- Inner wall of the round pod at the right of a massage chair's backrest; it also holds a loudspeaker facing the sitter's ear.
- Datum: the hood's axis and the outer face of the steel plate that carries the pod; x rearward, z up.
- Through it pass a 36 mm boss at the datum, a 16 mm post at (70, 0), a cable grommet 15.2 mm across at (120, 0), and 4.2 mm screws at (75, 30), (75, -30) and (165, 0).
- A cup-shaped shell, 428 mm across, stands on its outer face.
- Speaker: 57 mm flange, 22 mm deep, centred at (-14, 158), clear of the steel plate.
- A grille, 2 mm thick and about 170 x 70 mm, centred near (-30, 158), is glued on at the sitter's side of the speaker.
- A shoulder pad on the inner face pushes outward with up to 410 N, spread over about 200 x 280 mm round (-120, -40). The steel plate doesn't reach that far forward; it ends at x = -22. An arm holds its rear end from x = 255 on, where it is 46 mm high.
- 1,500 a year.

A disc 428 mm across, like the shell's rim, closes the pod. It is 3 mm thick and lies between steel plate and shell, so the three screws that hold the shell clamp it too. The holes for boss, post and grommet have clearance, since the screws alone locate it.

The speaker would otherwise sit far from the ear and behind a flat wall. So the disc bulges 26 mm inward, toward the sitter, in a bay that stands clear above the steel plate. The bay's floor has a 50 mm opening, which leaves a 3.5 mm seat under the speaker's flange. Its edges are rolled, as the sitter's head comes near, and that also helps it out of the mould.

ABS in one shot gives disc and bay together. The gate lies on the bay, where the grille hides it.

With a steel plate that ends at x = -22, the pad's thrust would press the disc onto the shell's rim, but only the three screws hold the shell, and all of them lie behind the hood's axis. Disc and shell would tip about their rear edge: 410 N x 334 mm / 139 mm puts some 985 N on the two screws at x = 75. That would bend the shell's 3 mm ABS face round their bosses to roughly 70 N/mm2, and ABS yields at about 40. So steel must take the thrust, and the steel plate's designer is asked for two changes. The plate is to reach forward between pad and disc, in the pad's outline as far as the disc's edge; there it passes below the bay with more than 15 mm to spare. It is also to be 12 mm thick. At 8 mm it would yield at its arm: 410 N x 375 mm on a section 46 mm high makes some 313 N/mm2, and mild steel yields at 235; 12 mm brings that down to 139 N/mm2. The plate grows toward the sitter, so its outer face and this disc stay where they are, and the pad's designer is asked for a pad 12 mm thinner, glued to the plate. The pod's 25 mm screws still reach 10 mm into the shell, but the cable grommet must suit a 12 mm wall. Without both changes to the plate the pod doesn't hold against the pad, so it isn't released until the plate has them. How far plate and flat middle give under 410 N remains to be tested.

CAD program (CadQuery, mm):

```python
"""Pod liner right. x runs rearward and y up from the hood's axis; z runs from the chair's middle toward the sitter's left, so the steel plate's outer face lies at z = -302."""

import math
import cadquery as cq

WALL = 3  # moulded covers


def inward(points, by):
    """A closed, clockwise outline moved inward."""
    out = []
    for a, b, c in zip(points[-1:] + points[:-1], points, points[1:] + points[:1]):
        way = ((b - a).normalized() * (c - b).Length + (c - b).normalized() * (b - a).Length).normalized()
        out.append(b + cq.Vector(way.y, -way.x) * by)
    return out


def roll(start, end, turn=80):
    """Rings (inset, height) of a rolled edge, from where it stands upright to where it lies flat."""
    turns = [math.radians(turn * k / 3) for k in range(4)]
    return [(round(start[0] + (end[0] - start[0]) * (1 - math.cos(t)) / (1 - math.cos(turns[-1])), 3), round(start[1] + (end[1] - start[1]) * math.sin(t) / math.sin(turns[-1]), 3)) for t in turns]


def sculpt(outline, rings, inset=0.0):
    """A smooth body lofted along z through copies of a closed, clockwise outline, one for each ring (inset, height).
    inset: the same body that much smaller all round, but for the underside, which stays where it is."""
    points = [cq.Vector(*p) for p in outline]
    knots = [0.0]
    for a, b in zip(points, points[1:] + points[:1]):
        knots.append(knots[-1] + (b - a).Length)
    path = [cq.Vector(*r) for r in rings]
    path.append(cq.Vector(rings[-1][0] + 1, rings[-1][1]))
    normals = [cq.Vector((b - a).y, (a - b).x).normalized() for a, b in zip(path, path[1:])]
    shifts = [cq.Vector(inset / normals[0].x, 0)]
    shifts += [(m + n) * (inset / (1 + m.dot(n))) for m, n in zip(normals, normals[1:])]

    wires = []
    for (depth, height), more in zip(rings, shifts):
        ring = [p + cq.Vector(0, 0, height + more.y) for p in inward(points, depth + more.x)]
        wires.append(cq.Wire.assembleEdges([cq.Edge.makeSpline(ring, periodic=True, parameters=knots)]))
    return cq.Workplane(obj=cq.Solid.makeLoft(wires))


POD_PLATE_Y = 290
POD_PLATE = 12  # as asked of its designer, to take the shoulder pad's thrust; it grows toward the sitter
POD_BOSS_D = 36
HOOD_STOP = (70, 0)
HOOD_STOP_POST = 16
POD_SCREWS = [(75, -30), (75, 30), (165, 0)]
POD_PORT, POD_PORT_D = (120, 0), 14
POD_RADIUS = 214
POD_INNER = POD_PLATE_Y + POD_PLATE + WALL
SPEAKER_BAY = [(-146, 146), (-116, 173), (-62, 199), (0, 208), (46, 202), (68, 178), (68, 136), (45, 112), (-10, 108), (-80, 114), (-120, 127), (-142, 134)]
BAY_FACE, SPEAKER_AT, SPEAKER_D = 276, (-14, 158), 57


def bay_form(inset=0.0):
    return sculpt(SPEAKER_BAY, roll((0, -POD_INNER - inset / WALL), (7, -BAY_FACE), 70), inset)


def make_pod_liner_right():
    liner = (
        cq.Workplane("XY", origin=(0, 0, -POD_INNER))
        .circle(POD_RADIUS)
        .circle((POD_BOSS_D + 0.6) / 2)
        .pushPoints(POD_SCREWS)
        .circle(4.5 / 2)
        .pushPoints([POD_PORT])
        .circle((POD_PORT_D + 4) / 2)
        .pushPoints([HOOD_STOP])
        .circle((HOOD_STOP_POST + 1) / 2)
        .extrude(WALL)
    )
    speaker = cq.Workplane("XY", origin=(*SPEAKER_AT, 1 - BAY_FACE)).circle((SPEAKER_D - 7) / 2).extrude(-10)
    return liner.union(bay_form(-0.01)).cut(bay_form(WALL)).cut(speaker)


result = make_pod_liner_right()
```
